In a window robot's track unit, this shaft carries a gear outside the frame and a belt wheel inside it. Along its axis from the wheel's middle, the 7 mm wide gear begins at -22.3, a sintered bush 4 x 8 x 4 lies from -15 to -11, the wheel from -9.8 to 9.8, and a bush 3 x 6 x 4 from 11 to 15 mm; the shaft goes in from the gear's side, and the gear after it. The gear pushes sideways with 71 N and the belt loads the wheel with up to 60 N, while the shaft passes 0.6 N m at the peak, at 55 rpm in damp air, and the yearly need is 100,000.

The two bushes set the diameters: 3.97 mm for the main length, and a 2.97 mm journal 5.2 mm long at the far end. The thin end also leads the shaft through the wheel. Total length is 37.3 mm.

Two flats, 1.5 mm from the axis, drive gear and wheel. Between them the shaft stays round, because the larger bush runs there.

The hardest-worked place is the middle of the wheel's flat. The belt bends it by at most 60 N x 26 mm / 4 = 390 N mm. The gear adds half of its 71 N x 5.8 mm at the larger bush, or 206 N mm. On the flatted section, counted as a 3.48 mm round, that gives about 144 MPa, with 73 MPa in torsion: about 190 MPa together. Hardened 420 stainless carries that easily, resists the damp, and gives the bushes a hard surface.

At this volume the step is extruded from wire in a header. The flats are then milled, and the hardened shaft is ground centreless.

The part in build123d (millimetres):

```python
"""Drive shaft. Stands on its gear end."""

from build123d import *

DRAFT = 0.6
LEAD_IN = 0.3
HUB_HALF = 9.8
OUTPUT_X = -22.3
OUTPUT_W = 7
SHAFT_D, SHAFT_FLAT, JOURNAL_D, JOURNAL_L = 3.97, 1.5, 2.97, 5.2  # runs in sintered bushes 4 x 8 x 4 and 3 x 6 x 4
SHAFT_L = HUB_HALF + JOURNAL_L - OUTPUT_X


def flat(*shapes):
    """A sketch of oblongs (width, length, corner radius, x, y)."""
    with BuildSketch() as sketch:
        for w, l, r, *at in shapes:
            with Locations(tuple(at) or (0, 0)):
                RectangleRounded(w, l, r) if r else Rectangle(w, l)
    return sketch.sketch


def outline(*corners):
    """A sketch through corners (x, y) or (x, y, radius)."""
    with BuildSketch() as sketch:
        with BuildLine():
            Polyline(*[c[:2] for c in corners], close=True)
        make_face()
        for x, y, r in [c for c in corners if len(c) == 3 and c[2]]:
            fillet(sketch.vertices().sort_by_distance((x, y, 0))[0], r)
    return sketch.sketch


def prism(sketch, z0, z1, draft=DRAFT, mode=Mode.ADD, plane=Plane.XY):
    """Extrudes a sketch from z0 to z1; it narrows on the way by the draft."""
    solid = extrude(sketch, amount=abs(z1 - z0), dir=(0, 0, 1), mode=Mode.PRIVATE)
    if draft:
        solid = Part([one.draft(one.faces().filter_by(Plane.XY, reverse=True), Plane.XY, draft) for one in solid.solids()])
    add(plane.offset(z0) * (solid if z1 > z0 else solid.mirror(Plane.XY)), mode=mode)


def turned(*profile, mode=Mode.ADD):
    """Revolves a profile of (radius, z) about z."""
    add(revolve(Plane.XZ * outline(*profile), Axis.Z, mode=Mode.PRIVATE), mode=mode)


step = SHAFT_L - JOURNAL_L
with BuildPart() as shaft:
    turned((0, 0), (SHAFT_D / 2 - LEAD_IN, 0), (SHAFT_D / 2, LEAD_IN), (SHAFT_D / 2, step - LEAD_IN), (SHAFT_D / 2 - LEAD_IN, step), (JOURNAL_D / 2, step),
           (JOURNAL_D / 2, SHAFT_L - LEAD_IN), (JOURNAL_D / 2 - LEAD_IN, SHAFT_L), (0, SHAFT_L))
    for z0, z1 in ((0, OUTPUT_W), (step - 2 * HUB_HALF, step)):
        prism(flat((SHAFT_D, 2, 0, 0, SHAFT_FLAT + 1)), z0, z1, 0, Mode.SUBTRACT)

result = shaft.part
```
